Two identical plates, 64 mm apart and facing each other, tie a handwheel's bearing head to a valve body.

What one plate must do:
- Join two M8 bolts in the body to two M8 bolts in the head. The bolts of each pair are 35 apart, and the pairs are 135 apart. The washers are 16 in diameter.
- Carry 3.8 kN of pull or push along its length.
- Carry half of a 350 N sideways pull on the wheel, at right angles to its face. Both ends are clamped flat.
- Stay within 21 mm below the lower pair, where a pipe flange begins, and 15 mm above the upper pair, where the wheel turns.
- Live outdoors, out of the medium, at low cost.

Quantity: 4,000 a year.

A flat rectangle with four holes is the cheapest tie: laser-cut S235, deburred and powder coated, with no bends and no threads.

The sideways pull sets the thickness. Each plate takes 175 N and bends in an S between its clamped ends, so the moment is 175 × 67.5 = 11.8 N m. Across a pair of holes 37 mm of width is left. At 4 mm thick that gives 120 MPa, plus 26 MPa from the 3.8 kN, against a yield of 235. At 3 mm the same sum passes 245 MPa and fails.

The width of 55 puts 10 outside each hole's centre, enough for a 16 washer. The length is 157, with 10 below the lower pair and 12 above the upper, inside both limits. Holes of 9 let the bolts find their threads despite the coating and small errors in the drilling of body and head.

The model, in CadQuery:

```python
"""Yoke plate. x runs up from the axis of the valve's bore, 104 below the lower pair of holes; z = 0 is the face that lies on the body and the head."""

import cadquery as cq

BOLT_CLEAR = 9
PLATE_X, PLATE_L, PLATE_W, PLATE_T, PLATE_CORNER = 94, 157, 55, 4, 1
FOOT_BOLT_X = 104
HEAD_BOLT_X = 239
BOLT_SPAN = 35

result = (
    cq.Workplane("XY")
    .center(PLATE_X + PLATE_L / 2, 0)
    .rect(PLATE_L, PLATE_W)
    .extrude(PLATE_T)
    .edges("|Z")
    .fillet(PLATE_CORNER)
    .faces(">Z")
    .workplane(origin=(0, 0, PLATE_T))
    .pushPoints([(x, y) for x in (FOOT_BOLT_X, HEAD_BOLT_X) for y in (-BOLT_SPAN / 2, BOLT_SPAN / 2)])
    .hole(BOLT_CLEAR)
)
```
